- Locks a pipe clamp's slide on its rail whenever the clamp grips a pipe, and frees it when the jaws are shut fully. The user touches only the clamp's knob.
- Datum: clamp middle, y from the rail's centreline, z up from the jaw tip.
- Rail flank: y 9.18 at z 49, leaning in to 8.66 at z 52, with a toothed rack of 1 mm pitch, 0.55 mm deep.
- The clamp must lock up to 30 mm out from its inner stop. At the outermost, its middle stands 7.8 mm beyond the rack's end.
- The block guides the pad between z 49 and 52. Its window is 10.3 mm wide, and a groove beside it runs out to the block's end at x 16.7. The pad may move 0.7 mm.
- The swing jaw's knuckle, radius 7.2 about (22.2, 47.7), pushes from behind. With the jaws shut, a notch 1.2 mm deep faces the pad.
- Tightening the clamp presses up to 850 N through the pad into the rail.
- Damp places; 40,000 a year.

No spring pulls this pad back, so the rack has to do it. The teeth's sides stand at about 50° to the rail, and a push along the rail drives the pad out once the notch gives it room.

Under grip it works as a strut. Its nose is hollowed to the knuckle's radius, 10 mm wide over 14° of arc, or 17.6 mm². At 850 N that is 48 MPa, which PA6-GF30 can bear in compression; a flat nose would touch along a line only.

A bar beside the stem carries the teeth on to x 13.5. That makes 18 teeth over 18 mm, but they don't share the load evenly. An even share for the bar, 400 N, would bend it to about 300 MPa where it leaves the stem, so it springs back instead. The 9.5 mm of teeth in front of the stem take most of the load, up to 850 N on 28.5 mm², or about 30 MPa on the softer rail while the whole stem is on it. Its ASA yields at about 45 MPa, so its teeth bear that, though the pad's may settle into them a little under a lasting grip. The flank behind them doesn't bear it: a groove 11.5 mm long, cored 3.6 mm deep from below, leaves a lip 2.7 mm thick, and 850 N acting 2 mm below the groove's roof would bend it to about 120 MPa. The groove must be only 1.8 mm deep, which brings the lip down to about 30 MPa. The toothed face leans with the rail's flank, so it meets it over the full 3 mm of height. The piece has no undercut and falls from a simple two-part mould.

At the outer end of the clamp's range the lock fails as drawn. The stem then stands beyond the rail, and only the end of the bar meets the rack, from 2.8 mm beside the stem. There 850 N would bend the bar to about 400 MPa and break it. The rail and its rack must run 12.5 mm further out, so that the whole stem has teeth in front of it wherever the clamp locks.

The model, in build123d:

```python
"""Lock pad. Toothed bolt. The swing jaw's knuckle pushes it into the rail's rack and backs it; tightening the knob wedges the rail in its slot.
With the jaws shut, the rack pushes it back into the knuckle's notch."""

import math
from build123d import *

foot_z = 55.2
rail_top = 16.2
rail_foot = 18.4
rail_z = 48.9
rack_pitch = 1
rack_depth = 0.55
knuckle_r = 7.2
hinge = (22.2, 47.7)
pad_w = 10
pad_reach = 13.5
pad_back = 12.4
pad_z = (49, 52)
pad_nose = (10, 25)


def polar(r, angle, about=(0, 0)):
    return about[0] + r * math.cos(math.radians(angle)), about[1] + r * math.sin(math.radians(angle))


def outline(points, plane=Plane.XY):
    return plane * Face(Wire.make_polygon(points))


def level(x, y, z, up=1):
    return Plane((x, y, z), x_dir=(1, 0, 0), z_dir=(0, 0, up))


def flank(z):
    """Half the rail's width at height z."""
    return rail_foot / 2 + (rail_top - rail_foot) / 2 * (z - rail_z) / (foot_z - rail_z)


def rack(x0, x1, y, z0, z1, back):
    """Teeth along a rail's flank, from x0 to x1. Their points stand y off the flank, and the bar behind them reaches to back."""
    steps = round(2 * (x1 - x0) / rack_pitch)
    points = [(x0 + k * rack_pitch / 2, flank(z0) + y + (rack_depth + 0.05) * (1 - k % 2)) for k in range(steps + 1)]
    return Solid.extrude(outline([*points, (x1, back), (x0, back)], level(0, 0, z0)), (0, flank(z1) - flank(z0), z1 - z0))


low, high = pad_z
nose = [polar(knuckle_r + 0.02, 180 - angle, hinge) for angle in (pad_nose[0] + 1, sum(pad_nose) / 2, pad_nose[1])]
with BuildPart() as pad:
    with BuildSketch(Plane.YZ):
        with BuildLine():
            ThreePointArc(*nose)
            Polyline(nose[2], (nose[2][0] - 0.9 * (high - nose[2][1]), high - 0.04), (pad_back, high), (pad_back, low), nose[0])
        make_face()
    extrude(amount=pad_w / 2, both=True)
    add(rack(-4.5 * rack_pitch, pad_reach, 0.04 - rack_depth, low, high, pad_back + 1))
    with Locations((0, pad_back, low)):
        Box(pad_w, 2.4, high - low, align=(Align.CENTER, Align.MAX, Align.MIN))
    with Locations((pad_w / 2, pad_back, low)):
        Box(pad_reach, 2, high - low, align=(Align.MIN, Align.MIN, Align.MIN), mode=Mode.SUBTRACT)

result = pad.part
```
